We need one housing that serves both shoulder shafts and the neck post of a stage robot: fifteen a year.

The datum is the outer face of the 8 mm plate that it sits in. The plate has a 52.2 mm hole, with four M5 threads on a 65 mm circle. At the shoulders a fifth, midway between two of these, takes a cap screw that acts as the fixed stop.

A 20 mm shaft runs in two 6004 bearings (20 × 42 × 12). Its pulley's spacer starts 9 mm outside the datum. Two stop screws on the pulley, at 31 mm radius, sweep round 7.5 mm outside it. Inside, 66 mm are free.

The arm tilts the shaft with 18 N m; the belt pulls with 580 N, 24 mm outside the datum. At the neck, the housing hangs under its plate, centred in the hole. Dry air.

Tilt sets the length. I make the housing 60 mm long with a bearing at each end, so their centres are 48 mm apart and 18 N m becomes a couple of 375 N. The belt adds 580 × 69/48 = 834 N at the outer bearing; a 6004 takes the 1.2 kN easily. The inner end lies 51 mm inside the datum.

It is turned from aluminium 6061-T6 bar in two set-ups, drilled in a jig and painted. Both seats are 41.99 mm, for a light press. The bore between them is 36 mm, which leaves a 3 mm shoulder behind each outer ring.

The 52 mm body fits the plate's hole. A 78 × 6 mm flange lies on the plate, and a 3 mm stub beyond it brings the bearing's face to 9 mm, and centres the housing at the neck.

The sweeping stop heads pass 1.5 mm above the flange. So its four screws are countersunk, and only the fixed stop, through a plain fifth hole, stands in their way.

The model, in CadQuery:

```python
"""Bearing housing. Its outer end lies on z = 0, which at the shoulders is 9 mm outside the datum; z points inward."""

import cadquery as cq

CLEAR = {3: 3.4, 4: 4.5, 5: 5.5, 6: 6.6, 8: 9.0}  # ISO 273 medium
SINK = 2.24  # ISO 10642 head, times d
B6004 = (20, 42, 12, 27)
TIGHT = 0.01
HOUSING_D, HOUSING_L, HOUSING_FLANGE, HOUSING_STUB, HOUSING_BOLTS = 52, 60, (78, 6), 3, 65

HOUSING_STOP = (HOUSING_BOLTS / 2, 0)


def housing_profile():
    (_, seat, wide, _), (flange, thick), r = B6004, HOUSING_FLANGE, HOUSING_D / 2
    outside = [(r - 0.5, 0), (r, 0.5), (r, HOUSING_STUB), (flange / 2 - 0.5, HOUSING_STUB), (flange / 2, HOUSING_STUB + 0.5), (flange / 2, HOUSING_STUB + thick - 0.5),
               (flange / 2 - 0.5, HOUSING_STUB + thick), (r, HOUSING_STUB + thick), (r, HOUSING_L - 1), (r - 1, HOUSING_L)]
    inside = [((seat - TIGHT) / 2 + 0.5, 0), ((seat - TIGHT) / 2, 0.5), ((seat - TIGHT) / 2, wide), (seat / 2 - 3, wide)]
    return outside + [(r, HOUSING_L - z) for r, z in inside] + inside[::-1]


# The flange's outer face, seen from outside
flange_face = cq.Workplane(cq.Plane(origin=(0, 0, HOUSING_STUB), xDir=(1, 0, 0), normal=(0, 0, -1)))

housing = cq.Workplane("XZ").polyline(housing_profile()).close().revolve(360, (0, 0, 0), (0, 1, 0))
housing = (
    housing.copyWorkplane(flange_face)
    .polarArray(HOUSING_BOLTS / 2, 45, 360, 4)
    .cskHole(CLEAR[5], SINK * 5, 90, depth=HOUSING_FLANGE[1])
)
housing = (
    housing.copyWorkplane(flange_face)
    .pushPoints([HOUSING_STOP])
    .hole(CLEAR[5], depth=HOUSING_FLANGE[1])
)

result = housing
```
